- Magnet of a power-off brake in a servo motor. It pulls an armature off a friction disc against six springs.
- Datum: the pole face and the axis; z away from the armature, angles from horizontal.
- Springs: 5.5 mm across, 40 N each at 15.1 mm long.
- Armature: 66 mm across, 20 mm bore. It must lift over a worn gap of 0.28 mm at 21.6 V and 120 °C.
- Coil: 1420 turns of 0.236 mm wire, 70 Ω at 20 °C; its leads go out at the top, at z 5.5, in a 3.9 mm sleeve.
- Three 6 mm spacers stand on the pole face at radius 29, at 30°, 150° and 270°, under M3 screws.
- Motor bracket: face at z 21, a 66.2 mm recess 3 deep, M3 screws on the same three axes.
- Shaft: 17.8 mm. Frame bore: 74 mm.
- 30,000 a year.

The body must lead flux well and has a deep ring groove. Pressing and sintering soft iron powder gives both, with groove and spring pockets open along the press stroke. Both faces are ground, since the pole face sets the air gap.

The groove runs from 32 to 48 mm across and is 16 mm deep, which leaves a 5 mm floor. The inner pole has 490 mm² and the outer about 1300 mm² facing the armature. Hot and at low voltage the coil gives 1420 x 21.6 / 97.5 = 315 ampere-turns. Over 0.28 mm that pulls with roughly 280 N, against 240 N of springs. The iron's own share is left out, so this needs a test.

Six 6 mm pockets, 15 mm deep, lie at radius 28.5 in the outer pole with 1.5 mm of wall on each side. The M3 threads lie between them and are cut from both faces. The outside is 66 mm, a loose fit in the bracket's recess.

CAD program (build123d, mm):

```python
"""Brake magnet body."""

import math
from build123d import *

DRAFT = 1
PITCH = {2.5: 0.45, 3: 0.5, 4: 0.7, 6: 1}
BRACKET_AT = 137
BRAKE_WIRE_AT = 121.5
BRAKE_D, BRAKE_BORE, BRAKE_LEN = 66, 20, 21
COIL_GROOVE, COIL_DEPTH = (32, 48), 16
BRAKE_AT = BRACKET_AT - BRAKE_LEN
BRAKE_SCREW_R, BRAKE_SCREW_ANGLE, PLATE_THREAD, BRAKE_THREAD = 29, 30, 8, 10.5
SPRINGS, SPRING_R, SPRING_POCKET, SPRING_DEPTH = 6, 28.5, 6, 15
LEAD_HOLE = 4


def polar(r, angle):
    return r * math.cos(math.radians(angle)), r * math.sin(math.radians(angle))


def ring_of(r, count, first):
    return [polar(r, first + k * 360 / count) for k in range(count)]


def lean(length, angle=DRAFT):
    return length * math.tan(math.radians(angle))


BRAKE_SCREWS, SPRING_SPOTS = ring_of(BRAKE_SCREW_R, 3, BRAKE_SCREW_ANGLE), ring_of(SPRING_R, SPRINGS, 0)


def profile(corners, plane=Plane.XY):
    """A face through corners (x, y), or (x, y, radius) where the corner is rounded."""
    with BuildSketch(plane) as face:
        Polygon(*[c[:2] for c in corners], align=None)
        for x, y, *radius in corners:
            if radius:
                fillet(face.vertices().sort_by_distance((x, y, 0))[0], radius[0])
    return face.sketch


def half_section(corners):
    """A half section (r, z) to revolve about z."""
    return profile(corners, Plane.XZ)


def tapped(d, thread, drilled):
    """A blind tapped hole from z = 0 along +z, with the drill's point."""
    core = (d - PITCH[d]) / 2
    with BuildPart() as hole:
        revolve(half_section([(0, 0), (d / 2, 0), (d / 2, thread), (core, thread), (core, drilled), (0, drilled + lean(core, 31))]), Axis.Z)
    return hole.part


BRAKE_SECTION = [(BRAKE_BORE / 2, 0), (COIL_GROOVE[0] / 2, 0), (COIL_GROOVE[0] / 2, COIL_DEPTH), (COIL_GROOVE[1] / 2, COIL_DEPTH), (COIL_GROOVE[1] / 2, 0), (BRAKE_D / 2, 0),
                 (BRAKE_D / 2, BRAKE_LEN - 0.6), (BRAKE_D / 2 - 0.25, BRAKE_LEN - 0.6), (BRAKE_D / 2 - 0.85, BRAKE_LEN), (BRAKE_BORE / 2, BRAKE_LEN)]

with BuildPart() as body:
    revolve(half_section(BRAKE_SECTION), Axis.Z)
    with Locations(*SPRING_SPOTS):
        Hole(SPRING_POCKET / 2, depth=SPRING_DEPTH)
    for x, y in BRAKE_SCREWS:
        with Locations((x, y, 0)):
            add(tapped(3, PLATE_THREAD, BRAKE_LEN), mode=Mode.SUBTRACT)
        with Locations((x, y, BRAKE_LEN)):
            Hole(3 / 2, depth=BRAKE_THREAD)
    with Locations(Location((0, BRAKE_D / 2, BRAKE_WIRE_AT - BRAKE_AT), (-90, 0, 0))):
        Hole(LEAD_HOLE / 2, depth=(BRAKE_D - COIL_GROOVE[1]) / 2 + 1)

result = body.part
```
